A carriage is clamped to the front of a long aluminium bar and must be movable along it. I need what the clamping screws pull against inside the bar.

The bar has two T-slots, open at the ends. Each mouth is 8.5 wide between lips 4 thick; behind them the slot is 17 wide and 10 deep. Measured from the carriage's centre, each slot has M8 screws at ±105, reaching 9 past the lips' inner faces. The carriage is 260 wide and shouldn't have anything showing beside it.

In an emergency stop the carriage tries to slide with 1.1 kN, shared by its four screws. The air is oily. With two slots and two carriages, we use 120 a year.

One strip for both screws is easier to handle than two loose nuts: it slides in from the bar's end and keeps the threads 210 apart while the carriage is moved.

I saw it from 16 x 8 S235 flat, drill and tap two M8 holes, and zinc it. At 16 wide it can't turn in the 17 slot, and it bears on 3.75 of each lip. The 8 thickness leaves 2 behind it, so the screws fill the whole thread and still have 1 to spare before the slot's floor.

Each screw has to hold 275 N by friction. At a coefficient of 0.15 that takes 1.8 kN of clamping, little for an M8.

The length of 240 keeps the strip inside the carriage's width and leaves 15 beyond each thread's centre.

CAD program (build123d, mm):

```python
"""Nut strip."""

from build123d import *

UP = (0, 0, 1)
RIGHT = (1, 0, 0)
BACK = (0, 1, 0)
SIDES = (-1, 1)
HANGING = (Align.CENTER, Align.CENTER, Align.MAX)


def at(x=0, y=0, z=0, axis=UP, x_dir=None):
    """A place whose z points along axis. A hole or screw there runs against the axis."""
    return Location(Plane((x, y, z), x_dir or (BACK if axis[0] else RIGHT), axis))


STRIP_L, STRIP_W, STRIP_T, BAR_BOLT_X = 240, 16, 8, 105


def drill(places, d, depth):
    with Locations(*places):
        Cylinder(d / 2, depth, align=HANGING, mode=Mode.SUBTRACT)


def rectangle(w, h, r=0, centre=(0, 0)):
    with BuildSketch() as sketch:
        with Locations(centre):
            RectangleRounded(w, h, r) if r else Rectangle(w, h)
    return sketch.sketch


with BuildPart() as strip:
    extrude(rectangle(STRIP_L, STRIP_W), STRIP_T)
    drill([at(s * BAR_BOLT_X, 0, STRIP_T) for s in SIDES], 8, STRIP_T)

result = strip.part
```
